A drive box travels over open sample tubes and is open underneath. It needs a closure that keeps splashes off the circuit board and fingers off the motor's belt. Positions are (across, forward) from the arm's centre at the box's rear lower edge.

- Box: outside from −17 to 103 across and from 0 to 51 forward, with a flat lower edge.
- Threads: M3 at (0, 20) and (96.5, 24), level with that edge.
- A slider, from −11 to 11.5 across, moves forward from 34 and must stay free.
- The slider's bracket passes underneath from 50 forward, its top 3 mm below the box's edge.
- No load but its own weight. Removable for service.
- One in each of 400 instruments a year.

The bracket leaves 3 mm under the box. A flat 1.5 mm sheet leaves half of it free, and is stiff enough for a cover that carries nothing.

The outline follows the box's outer edge, with one corner left out for the slider: the sheet ends at 32 forward on that side, 2 mm behind the slider's rearmost place, and at 14 across, 2.5 mm beside it. The corners away from the rear edge have 2.5 mm radii.

Two 3.4 mm holes match the threads. The pan heads stand 2.4 mm below the sheet, but at 20 and 24 forward the bracket never reaches them.

Laser-cut aluminium needs no tool at this quantity, and powder coat protects it from splashed buffer.

The model, in build123d:

```python
"""Floor. Closes the drive box from below."""

from build123d import *

CLEAR = {3: 3.4, 4: 4.5, 6: 6.6, 8: 8.4}
ALU_T = 1.5
ARM_W = 34
DRIVE_W = 120
DRIVE_D = 51
EDGE_R = 2.5
FLOOR_SCREWS = [(0, 20), (96.5, 24)]
WEB_X = (13, 19)
SEAT_Y = (12, 32)
CUT = Mode.SUBTRACT

left, right = -ARM_W / 2, DRIVE_W - ARM_W / 2
with BuildPart() as floor:
    with BuildSketch() as plan:
        Polygon((left, 0), (right, 0), (right, DRIVE_D), (WEB_X[0] + 1, DRIVE_D), (WEB_X[0] + 1, SEAT_Y[1]), (left, SEAT_Y[1]), align=None)
        fillet(plan.vertices().filter_by(lambda v: v.Y > 1), EDGE_R)
        with Locations(*FLOOR_SCREWS):
            Circle(CLEAR[3] / 2, mode=CUT)
    extrude(amount=-ALU_T)

result = floor.part
```
